Screwed through an 11 mm thick cap with an M12 x 1 thread, this stop sets where an air-driven piston ends its stroke, and it is adjusted by hand from outside. Measured inwards from the cap's outer face, its tip must be settable from 11.9 mm to 26.5 mm; outside the cap it carries a 2.2 mm seal washer and a 7.8 mm lock nut, and it may stand out by 35 mm at most. The tip holds a rubber pad with a 6.4 mm nose, 5.5 mm long overall, with a foot 8.6 mm across and 1.2 mm thick, whose nose stands 1 mm proud until the piston lands on steel with 356 N; 8,000 a year.

The length follows from the innermost setting: 26.5 mm inside, 10 mm of washer and nut, and 4 mm to spare make 40.5 mm. At the outermost setting it then stands 28.6 mm out of the cap.

I cold-head the blank in 23MnB4 with its 6 mm hexagon socket and roll the thread over the whole length. There is no head, so the nut can go on from outside. The tip is then faced and bored.

The pad's seat is 8 mm wide and 4.5 mm deep, with an 8.6 mm undercut at the bottom that holds the foot. Round it remains a steel rim from 8.6 to 10.6 mm diameter. That is 30 mm², so 356 N presses on it with 12 MPa. The bolt is hardened and nickel plated.

The model, in CadQuery:

```python
"""Stop bolt. Its tip is on z = 0."""

import math

import cadquery as cq

LEAD = 0.3  # lead-in at the mouths of holes
STOP_M = 12
STOP_L = 40.5
STOP_EDGE = 0.7
STOP_KEY, STOP_KEY_DEPTH = 6, 6
PAD_T = 5.5
PAD_PROUD = 1.0
PAD_FOOT_D = 8.6
PAD_SEAT_D, PAD_SEAT_DEPTH = 8, PAD_T - PAD_PROUD
UNDERCUT_D, UNDERCUT_W = PAD_FOOT_D, 1.3


r, seat, undercut, ledge = STOP_M / 2, PAD_SEAT_D / 2, UNDERCUT_D / 2, PAD_SEAT_DEPTH - UNDERCUT_W
bolt = (
    cq.Workplane("XZ")
    .polyline([(0, PAD_SEAT_DEPTH), (undercut, PAD_SEAT_DEPTH), (undercut, ledge), (seat, ledge), (seat, LEAD), (seat + LEAD, 0),
               (r - STOP_EDGE, 0), (r, STOP_EDGE), (r, STOP_L - STOP_EDGE), (r - STOP_EDGE, STOP_L), (0, STOP_L)])
    .close()
    .revolve(360, (0, 0), (0, 1))
)
key = (
    cq.Workplane("XY")
    .workplane(offset=STOP_L)
    .polygon(6, STOP_KEY / math.cos(math.pi / 6))
    .extrude(-STOP_KEY_DEPTH)
)

result = bolt.cut(key)
```
